This rod links the piston of a pneumatic gripper to the wedge that drives its jaws, pushing with up to 814 N and pulling with up to 319 N over an 8 mm stroke. From its lower end face, where the wedge is clamped by a central M4 screw reaching 6.8 mm in, it is 30 mm to the piston's seat, a 10 mm bore where an M5 screw reaches 7 mm in. On the way it runs in a bronze bush that measures 9.975 mm once pressed home, and through a 10 x 2.5 mm O-ring; a 10 x 1.5 mm O-ring seals it in the piston against 6.9 bar, and 1,000 are built a year.

A seal and a bush both run on this surface, so finish and rust resistance decide the material: 303 stainless bar, which also turns and taps cleanly. It is ground centreless to 9.93 mm, leaving 0.045 mm in the bush, and passivated.

Strength is no issue. At the end face around the M5 thread 40 mm² remains, and 814 N gives 20 MPa.

Both ends are pushed through an O-ring during assembly. A square end would cut it, so each has a ramp 1.2 mm long at 20 degrees, down to about 9.1 mm. The flat faces inside the ramps seat against wedge and piston.

The threads are 8.5 mm deep in 11 mm core holes, enough for both screws. The holes stay blind, with 8 mm of solid rod between them, so no air can leak through the middle.

The model, in build123d:

```python
"""Piston rod. Origin on the end that the wedge is clamped to; each end has a ramp for the seal that it passes"""

from math import radians, tan
from build123d import *

EDGE = 0.3  # broken edges and small lead-ins
LEAD = 0.5  # lead-ins of threads and seats
PITCH = {3: 0.5, 4: 0.7, 5: 0.8}
SEAL_RAMP_ANGLE = 20
ROD_BORE = 10
WEDGE_SCREW_M = 4
ROD_D, ROD_L, ROD_RAMP = ROD_BORE - 0.07, 30, 1.2  # the bush closes by 0.025 when it is pressed in
PISTON_SCREW_M = 5
ROD_THREAD = 8.5
ROD_DRILL = 11
ROD_RAMP_R = ROD_RAMP * tan(radians(SEAL_RAMP_ANGLE))
DOWN = (Align.CENTER, Align.CENTER, Align.MAX)


def mouths(points, z=None, facing=(0, 0, 1)):
    """Places for holes in a face that looks along facing."""
    return Locations(*[Plane(p if z is None else (*p, z), z_dir=facing) for p in points])


def plain_hole(d, depth, lead=EDGE):
    """A hole with a 90 degree lead-in."""
    CounterSinkHole(d / 2, d / 2 + lead, depth, counter_sink_angle=90)


def tapped_hole(m, thread, drill, lead=LEAD):
    """A blind coarse thread, plain at its major diameter, with the core hole beyond it."""
    plain_hole(m, thread, lead)
    Cylinder((m - PITCH[m]) / 2, drill, align=DOWN, mode=Mode.SUBTRACT)


r = ROD_D / 2
with BuildPart() as rod:
    with BuildSketch(Plane.XZ):
        Polygon((0, 0), (r - ROD_RAMP_R, 0), (r, ROD_RAMP), (r, ROD_L - ROD_RAMP), (r - ROD_RAMP_R, ROD_L), (0, ROD_L), align=None)
    revolve(axis=Axis.Z)
    with mouths([(0, 0)], 0, (0, 0, -1)):
        tapped_hole(WEDGE_SCREW_M, ROD_THREAD, ROD_DRILL, EDGE)
    with Locations((0, 0, ROD_L)):
        tapped_hole(PISTON_SCREW_M, ROD_THREAD, ROD_DRILL, EDGE)

result = rod.part
```
